A robot's upper arm is a hollow sleeve of two plastic half shells, which meet edge to edge in one plane. Behind the outer seam, round the shoulder's bend, something must line the halves up and hold them together.
- In the seam's plane (x outward from the body's middle, y up from the shoulder axis, mm) the sleeve's skin runs through (142, 44), (174, 45), (204, 35), (221, 4), (223, -32), (220, -80), (217, -116).
- Shells: ABS, 2.5 thick, curved across the seam at a radius of about 35 to 55.
- Discs inside the sleeve end at x 139.3 and begin at y -113.
- A steel tube of 20 fills the middle; on the straight part its surface is at x 192.
- Guests may grip or knock the sleeve. The seam is filled and painted.
- 400 a year.

The seam needs glue area on both halves and an edge that sets their position. A strip 10 mm thick, centred on the seam, gives each shell a 5 mm land. I make it from ABS like the shells, so that one adhesive suits both and they move alike with temperature.

The curve lies in one plane, so the strip can be milled from flat sheet, with no mould and no bending. It must not be laser-cut: ABS this thick melts and chars, and gives off poisonous fumes. Its outer edge follows the inside of the shells, 0.2 mm short for the glue. The line is taken where the strip's own faces meet the wall, because the shell curves inward there and would otherwise foul the corners.

It is just under 10 mm wide, which leaves at least 12 mm to the steel tube. The ends stop at x 140.3 and y -112, 1 mm short of the discs, so the strip never decides how the shells sit on them.

CAD program (build123d, mm):

```python
"""Sleeve rib. x and y are those of the brief; the strip stands on z = 0, so the seam's plane is at z = 5."""

import math
from functools import cache
from build123d import *

ARM_WALL = 2.5
BOND = 0.2  # glue line in lap joints
SEAM_RIB = (10, 10)  # width and thickness of the ribs behind the butt seams, which are filled and get their top coat after bonding
PAST = 6  # a forming tool runs this far past the parting
RIDGE_CRISP = 50
FLANK_LEAN = 0.1
SHOULDER_FACE = 133
SLEEVE_ROOT = SHOULDER_FACE + 0.3
SLEEVE_END = 116
SLEEVE = [(104, -44, 104, 44, 44), (122, -44, 123, 44, 44), (136, -44, 142, 44, 44), (144, -45, 174, 45, 45), (149, -48, 204, 35, 46), (151, -53, 221, 4, 46),
          (151, -62, 223, -32, 45), (149, -86, 220, -80, 40), (147, -116, 217, -116, 35), (146, -134, 215, -134, 34)]
RIB_T = 6


def blend(rows):
    """A function of 0 to 1 that runs through the rows on a cubic spline."""
    steps = [math.dist(a[:6], b[:6]) for a, b in zip(rows, rows[1:])]
    rates = [[(v - u) / h for u, v in zip(a, b)] for a, b, h in zip(rows, rows[1:], steps)]
    slopes = [*rates, rates[-1]]
    for _ in range(30):
        for k, (g, h) in enumerate(zip(steps, steps[1:]), 1):
            slopes[k] = [(h * (3 * p - a) + g * (3 * q - b)) / (2 * (g + h)) for p, q, a, b in zip(rates[k - 1], rates[k], slopes[k - 1], slopes[k + 1])]

    def row(share):
        s, k = share * sum(steps), 0
        while k < len(steps) - 1 and s > steps[k]:
            s, k = s - steps[k], k + 1
        t, h = s / steps[k], steps[k]
        return [(1 + 2 * t) * (1 - t) ** 2 * a + t * (1 - t) ** 2 * h * p + t * t * (3 - 2 * t) * b + t * t * (t - 1) * h * q for a, b, p, q in zip(rows[k], rows[k + 1], slopes[k], slopes[k + 1])]

    return row


def faceted(across, rise, ridge_across, ridge_rise):
    """The factor that brings a point of a section onto two faces which meet in a rounded ridge. The sleeve has no ridge, and doesn't use it."""
    plate = math.hypot(rise, across * math.sqrt(1 - ridge_rise**2) / ridge_across)
    flank = FLANK_LEAN * rise + math.hypot(across, rise * math.sqrt((1 - FLANK_LEAN * ridge_rise) ** 2 - ridge_across**2) / ridge_rise)
    return (plate**RIDGE_CRISP + flank**RIDGE_CRISP) ** (-1 / RIDGE_CRISP)


def on_section(row, angle, side):
    """A point of a section that spans from (ax, ay) to (bx, by) in the parting plane, and swells toward +z (side 1) or -z."""
    ax, ay, bx, by, front, back, n_front, taper, n_back, draft, *ridge = row
    depth, n, taper = (front, n_front, taper) if side > 0 else (back, n_back, 0)
    size = (abs(math.cos(angle)) ** n + abs(math.sin(angle)) ** n) ** (-1 / n)
    rise = math.sin(angle) * size
    across = math.cos(angle) * size * (1 - draft * rise - taper * rise**2)
    if ridge and side > 0:
        swell = faceted(across, rise, *ridge[:2]) ** ridge[2]
        across, rise = across * swell, rise * swell
    return Vector((ax + bx + (bx - ax) * across) / 2, (ay + by + (by - ay) * across) / 2, side * depth * rise)


@cache
def body(rows, side, inset=0.0, sections=40, points=24):
    """The half of a lofted body on that side of its parting (0: both), inset under its skin. An inset half runs PAST the parting, with draft."""
    row, wires = blend(rows), []
    for i in range(sections + 1):
        here, before, after = (row(i / sections + d) for d in (0, -1e-4, 1e-4))
        middle = Vector(here[0] + here[2], here[1] + here[3]) / 2
        square = Vector(here[1] - here[3], here[2] - here[0]).normalized()
        arcs = []
        for half in [side] if side else [1, -1]:
            arc, normals = [], []
            for angle in (math.pi * k / points for k in range(points + 1)):
                round_ = on_section(here, angle + 1e-4, half) - on_section(here, angle - 1e-4, half)
                normals.append((on_section(after, angle, half) - on_section(before, angle, half)).cross(round_).normalized() * half)
                arc.append(on_section(here, angle, half) - normals[-1] * inset)
            if i in (0, sections):  # the ends are flat
                shift = square.dot(arc[points // 2] - middle)
                arc = [p + square * (shift - square.dot(p - middle)) for p in arc]
            for k in (0, -1):
                arc[k] = Vector(arc[k].X, arc[k].Y, -0.2 * side * bool(inset))
            arcs.append([arcs[0][0], *arc[1:-1], arcs[0][-1]] if arcs else arc)
        edges = [Edge.make_spline(arc, parameters=list(range(points + 1))) for arc in arcs]
        if side:
            flare = [(n - square * n.dot(square) * (i in (0, sections))) * PAST / 12 for n in (normals[-1], normals[0])]
            feet = [Vector(p.X + f.X, p.Y + f.Y, -side * PAST) for p, f in zip((arc[-1], arc[0]), flare)] if inset else []
            edges += Wire.make_polygon([arc[-1], *feet, arc[0]], close=False).edges()
        wires.append(Wire(edges))
    return Solid.make_loft(wires)


SLEEVE_ROWS = tuple((bx, by, ax, ay, t, t, 2, 0, 2, 0) for ax, ay, bx, by, t in SLEEVE)


def wall_at(room, start, way):
    """How far it is from start, along way, to the wall of that room."""
    return max(way.dot(p - start) for p, _ in room.find_intersection_points(Axis(start, way)))


def panel(left, low, right, high):
    return Face(Wire.make_polygon([(left, low), (right, low), (right, high), (left, high)]))


def arm_rooms(rows):
    return [body(rows, side, ARM_WALL) for side in (-1, 1)]


rows = SLEEVE_ROWS
rooms = arm_rooms(SLEEVE_ROWS)
end = -1
span = panel(SLEEVE_ROOT + RIB_T + 1, RIB_T / 2 + 1 - SLEEVE_END, 300, 100)
steps = 40

(width, thickness), row, points = SEAM_RIB, blend(rows), []
for ax, ay, bx, by, *_ in (row(k / steps) for k in range(1, steps)):
    middle, way = Vector(ax + bx, ay + by) / 2, Vector(bx - ax, by - ay).normalized() * end
    points.append(middle + way * min(wall_at(room, middle + Vector(0, 0, side * thickness / 2), way) for side, room in zip((-1, 1), rooms)))
inward = [(after - before).normalized().rotate(Axis.Z, 90 * end) for before, after in zip([points[0], *points], [*points[1:], points[-1]])]
with BuildPart() as web:
    with BuildSketch():
        with BuildLine():
            outer, inner = [Spline([p + way * inset for p, way in zip(points, inward)]) for inset in (BOND, width)]
            Line(outer @ 0, inner @ 0)
            Line(outer @ 1, inner @ 1)
        make_face()
        add(span, mode=Mode.INTERSECT)
    extrude(amount=thickness)

result = web.part
```
